The rotating cap of a small outrunner motor joins shaft, magnet ring and propeller seat at up to 9,000 rpm, and passes 0.1 N m and 6 N of upward thrust. Heights count from the motor's mounting face: the upper bearing's inner ring, 3 × 4.3 mm, ends at 11.4; the coils reach 11.6 between radii of 5 and 9 mm; the magnet ring, 23.4 mm across, ends at 12.4 with a recess 22 mm in diameter and 1.1 mm deep; and the propeller seat, 18.4 mm across, stands at 14.4, held by two M1.6 screws 12.4 mm apart. The shaft is 3 mm, the coils need cooling air, and 200,000 caps are needed a year.

Shaft and magnets must share one axis, or the rotor shakes. The bell is therefore die-cast in A380, and spigot and shaft bore are cut in one chucking.

The cap is a 2 mm plate from 12.4 to 14.4 mm, which clears the coils by 0.8 mm. In the middle a hub reaches down to the bearing and touches only its inner ring. It also lengthens the bore to 3 mm.

That bore is 2.97 mm, a press fit on the shaft. Even at 50 MPa and a friction of 0.15 it holds 0.15 × 50 × π × 3 × 3 × 1.5 = 0.32 N m, three times the torque.

The spigot, 21.96 mm across and 1 mm deep, centres the magnet ring for bonding.

Six slots let air through, between radii of 8.3 and 9.9 mm at the plate's underside and of 8.2 and 10 mm on its top. The propeller seat covers all but their outer 0.8 mm, which limits the cooling. With walls parallel to the die's pull, the casting would drag in its die. Slots, rim and the hub's end therefore have 3° of draft, or 0.1 mm over the slots' 2 mm: the slots widen and the rim narrows toward the propeller, and the hub narrows toward the bearing.

The model, in FreeCAD:

```python
"""Motor bell. Carries shaft, magnet ring and propeller seat; slots at its rim let the air through.

The shaft is pressed in against a stop in the tool. The finished rotor is balanced to G2.5 with epoxy putty inside the rim."""

from math import cos, radians, sin
import FreeCAD as App
import Part
from FreeCAD import Vector

BELL_D = 23.4
TUBE_TOP = 11.4
RING_LIP = (0.7, 1.1)
CAP_Z = 12.4
BELL_TOP = 14.4
RACE_D = 4.3
SPIGOT_D = BELL_D - 2 * RING_LIP[0] - 0.04
SHAFT_FIT_D = 2.97
VENTS = (8.3, 9.9)
SEAT_SCREW_R = 6.2
DRAFT = 0.0525  # mm a mm, or 3 degrees, on walls that stay as cast

ORIGIN = Vector(0, 0, 0)
AXIS_Z = Vector(0, 0, 1)


def polar(radius, angle):
    return radius * cos(radians(angle)), radius * sin(radians(angle))


def polygon_face(points):
    return Part.Face(Part.makePolygon(points + points[:1]))


def sector(r0, r1, a0, a1, z0, z1, lean=0):
    """Part of a ring, whose round walls each lean outward by so much at z1."""
    side = polygon_face([Vector(*polar(r, a0), z) for r, z in ((r0, z0), (r1, z0), (r1 + lean, z1), (r0 - lean, z1))])
    return side.revolve(ORIGIN, AXIS_Z, a1 - a0)


def bell_vents():
    """Slots that widen toward the propeller on all sides; a wedge that slants toward the axis gives their ends the draft."""
    low, high = CAP_Z - 0.1, BELL_TOP + 0.1
    lean = DRAFT * (high - low)
    plan = polygon_face([Vector(0, 0, low), Vector(*polar(15, -18), low), Vector(*polar(15, 18), low)])
    wedge = plan.extrude(Vector(-lean / sin(radians(18)), 0, high - low))
    return [sector(*VENTS, angle - 25, angle + 25, low, high, lean).common(wedge.rotated(ORIGIN, AXIS_Z, angle))
            for angle in range(0, 360, 60)]


r, spigot, bore = BELL_D / 2, SPIGOT_D / 2, SHAFT_FIT_D / 2
profile = [(bore, TUBE_TOP), (RACE_D / 2, TUBE_TOP), (RACE_D / 2 + 0.4 * DRAFT, TUBE_TOP + 0.4), (3.4, CAP_Z),
           (spigot - 1, CAP_Z), (spigot - 0.9, CAP_Z - 1), (spigot, CAP_Z - 1), (spigot, CAP_Z), (r, CAP_Z),
           (r - 1.5 * DRAFT, BELL_TOP - 0.5), (r - 0.5, BELL_TOP), (bore, BELL_TOP)]
bell = polygon_face([Vector(x, 0, z) for x, z in profile]).revolve(ORIGIN, AXIS_Z, 360)
screw_holes = [Part.makeCylinder(0.8, BELL_TOP - CAP_Z + 0.2, Vector(x, 0, CAP_Z - 0.1))
               for x in (SEAT_SCREW_R, -SEAT_SCREW_R)]

result = bell.cut(bell_vents() + screw_holes)
Part.show(result)
```
